Players press the strings against this board on the neck of a concert ukulele with a 381 mm scale and 18 frets. From the nut's front edge it may run 260 mm, being 35 mm wide at the nut and 49 at the far end, measured over an edging 1.5 mm thick on both sides and the far end; the strings pass 5.3 mm above the neck's face at fret 1 and need about 0.5 mm over the frets, whose wire has a crown 0.8 high and 1.6 wide and a tang 0.65 wide and 1.4 deep. Cross-shaped markers, 8 mm across the board, 7 along it and 0.5 thick, with arms 1.6 wide, belong before frets 5, 7, 10 and 15 and as a pair before fret 12; fingers and steady indoor use wear the surface, and 20,000 boards are made a year.

Fingers and strings rub here for years, so I take rosewood, which is hard and needs only oil. A thickness of 4 mm puts the fret crowns at 4.8 and leaves the 0.5 mm under the strings at fret 1.

Inside its edging the board tapers from 32 mm wide at the nut to 45.9 at 258.5 mm. The outline and the marker pockets are routed. The slots are sawn after the edging is on, all in one set-up, so that their spacing doesn't depend on marking out.

Each slot is 0.6 mm wide, so the 0.65 tang grips, and 1.65 deep, so the tang doesn't bottom. That leaves 2.35 mm of wood beneath.

The pockets are 0.5 mm deep, with 0.1 mm of room all round for glue and round ends that a cutter can reach. The tightest lies between frets 14 and 15. There are 8.9 mm between the slots there, and the pocket takes 7.2.

CAD program (FreeCAD, mm):

```python
"""Fretboard."""

import FreeCAD as App
import Part
from FreeCAD import Vector

INLAY_T = 0.5
GLUE = 0.1
SCALE = 381
FRETS = 18
BOARD_L, BOARD_T, NUT_W, END_W = 260, 4, 35, 49  # over the binding
BINDING_T = 1.5
SLOT_W, SLOT_H = 0.6, 1.65  # sawn through board and binding
MARKS, OCTAVE_X = (5, 7, 10, 12, 15), 12  # frets with an inlay; the octave has a pair
CROSS_X, CROSS_Y, CROSS_ARM = 8, 7, 1.6


def fret_y(n):
    """Fret n, from the nut."""
    return -SCALE * (1 - 2 ** (-n / 12))


def board_half(y):
    """Half the width of the bound board at y from the nut."""
    return NUT_W / 2 - y * (END_W - NUT_W) / 2 / BOARD_L


MARK_Y = [(fret_y(n - 1) + fret_y(n)) / 2 for n in MARKS]
CROSSES = [(x, y) for n, y in zip(MARKS, MARK_Y) for x in ((-OCTAVE_X, OCTAVE_X) if n == 12 else (0,))]


def inlay_bar(length, width):
    r = width / 2
    c = length / 2 - r
    wire = Part.Wire([
        Part.LineSegment(Vector(-c, -r, 0), Vector(c, -r, 0)).toShape(),
        Part.Arc(Vector(c, -r, 0), Vector(c + r, 0, 0), Vector(c, r, 0)).toShape(),
        Part.LineSegment(Vector(c, r, 0), Vector(-c, r, 0)).toShape(),
        Part.Arc(Vector(-c, r, 0), Vector(-c - r, 0, 0), Vector(-c, -r, 0)).toShape(),
    ])
    return Part.Face(wire).extrude(Vector(0, 0, INLAY_T))


def cross_inlay(gap=0):
    arm = CROSS_ARM + 2 * gap
    upright = inlay_bar(CROSS_Y + 2 * gap, arm).rotated(Vector(0, 0, 0), Vector(0, 0, 1), 90)
    cross = inlay_bar(CROSS_X + 2 * gap, arm).fuse(upright).removeSplitter()
    # the four inner corners, where the arms meet
    corners = [e for e in cross.Edges if all(abs(v.X) < arm and abs(v.Y) < arm for v in e.Vertexes)]
    return cross.makeFillet(CROSS_ARM / 2 - gap, corners)


def board_outline():
    end = BINDING_T - BOARD_L
    return [Vector(side * (board_half(y) - BINDING_T), y, 0) for side, y in ((1, end), (1, 0), (-1, 0), (-1, end))]


def fret_slots():
    return [
        Part.makeBox(2 * END_W, SLOT_W, 2 * SLOT_H, Vector(-END_W, fret_y(n + 1) - SLOT_W / 2, BOARD_T - SLOT_H))
        for n in range(FRETS)
    ]


outline = board_outline()
board = Part.Face(Part.makePolygon(outline + outline[:1])).extrude(Vector(0, 0, BOARD_T)).cut(fret_slots())

pocket = cross_inlay(GLUE)
for x, y in CROSSES:
    board = board.cut(pocket.translated(Vector(x, y, BOARD_T - INLAY_T)))

result = board
Part.show(result)
```
